Design the plate that closes the cable end of a robot's floor track and carries its two end buffers. Heights are from the floor, sideways distances from the track's middle. Each of the two beams ends in a cap with M16 threads at 280 sideways, 108 and 192 high; the beams' undersides are at 80. The buffers are 70 wide and take M8 screws at 265.5 and 310.5 sideways, 286 high, and each can push outward with 18 kN, centred at 309 high.

The side covers that end against the plate reach 338 sideways and 336 high, with a bend of outer radius 4 at that corner, and the carriage passes over at 340. A cable bundle in a 46 mm sleeve comes through in the middle, centred at 219, and its leads are laid in uncut. People walk past, and there is coolant mist. Quantity: 200 a year.

The buffers sit above the beams, so the plate works as a cantilever. It is one piece of S235, laser-cut, 20 thick. Just above the foot of the cable notch each half is 281 wide, less an 18 mm bolt hole, and at 15 thick the stress would be 18 kN × 114 mm / (263 × 15²/6) ≈ 208 MPa if the whole width worked. It doesn't: the push enters over the buffer's 70 and spreads at some 45°, so that about 201 work at this height, or 183 without the hole. That would make 299 MPa, and a 15 mm plate would yield at 235; a 12 mm plate would see about 467. At 20 thick, with the extra 5 on the outside, it sees 168 MPa, against a yield of 225 at that thickness.

The outline is 680 wide and runs from 80 to 337 high. It stays 3 under the carriage and covers the ends of the side covers. At its two outer top corners a radius of 14 would leave the covers' bends standing out by 2, where hands pass, so these two have a radius of 6, which covers the bends by 1. The notch is 118 wide, open at the top so that uncut leads drop in, and its floor at 195 is 1 below the sleeve. Four 18 mm holes meet the caps, and four M8 threads take the buffers.

The other corners have a radius of 14 and both faces a 0.5 chamfer, since hands meet these edges. Powder coat keeps off the rust.

The part in CadQuery (millimetres):

```python
"""End plate, drawn lying flat: X runs sideways from the track's middle, Y is the height from the floor, and Z points out of the track."""

import cadquery as cq

CLEAR = {3: 3.4, 4: 4.5, 5: 5.5, 6: 6.6, 8: 9, 10: 11, 12: 13.5, 16: 18}
EDGE_BREAK = 0.5  # milled chamfer on the cut edges that a hand meets


def grid(xs, ys):
    return [(x, y) for x in xs for y in ys]


def both(v):
    return -v, v


END_W = 680
END_TOP = 337
END_T = 20
BEAM_X = 280
BEAM_H = 140
BEAM_Z = 150
END_BOLTS = both(42)
BEAM_BOTTOM = BEAM_Z - BEAM_H / 2
NOTCH_W, NOTCH_Z, END_R = 118, 195, 14
COVER_R = 6  # of the outer top corners, which cover the side covers' bends
BUFFER_X, BUFFER_Z, BUFFER_BOLTS = 288, 286, both(22.5)
END_HOLES = grid(both(BEAM_X), [BEAM_Z + z for z in END_BOLTS])
END_TAPS = [(s + x, BUFFER_Z) for s in both(BUFFER_X) for x in BUFFER_BOLTS]

half = [(END_W / 2, BEAM_BOTTOM), (END_W / 2, END_TOP), (NOTCH_W / 2, END_TOP), (NOTCH_W / 2, NOTCH_Z)]

plate = (
    cq.Workplane("XY")
    .polyline(half + [(-x, y) for x, y in reversed(half)])
    .close()
    .extrude(END_T)
)

# Bottom and notch corners, then the outer top corners
plate = (
    plate.edges("|Z")
    .filter(lambda e: e.Center().y < NOTCH_Z + 1 or abs(e.Center().x) < NOTCH_W)
    .fillet(END_R)
)
plate = plate.edges("|Z").edges(">Y").edges("<X or >X").fillet(COVER_R)

plate = plate.faces("<Z or >Z").edges().chamfer(EDGE_BREAK)

result = (
    plate.faces(">Z")
    .workplane(origin=(0, 0, 0))
    .pushPoints(END_HOLES)
    .hole(CLEAR[16])
    .faces(">Z")
    .workplane(origin=(0, 0, 0))
    .pushPoints(END_TAPS)
    .hole(8)
)
```
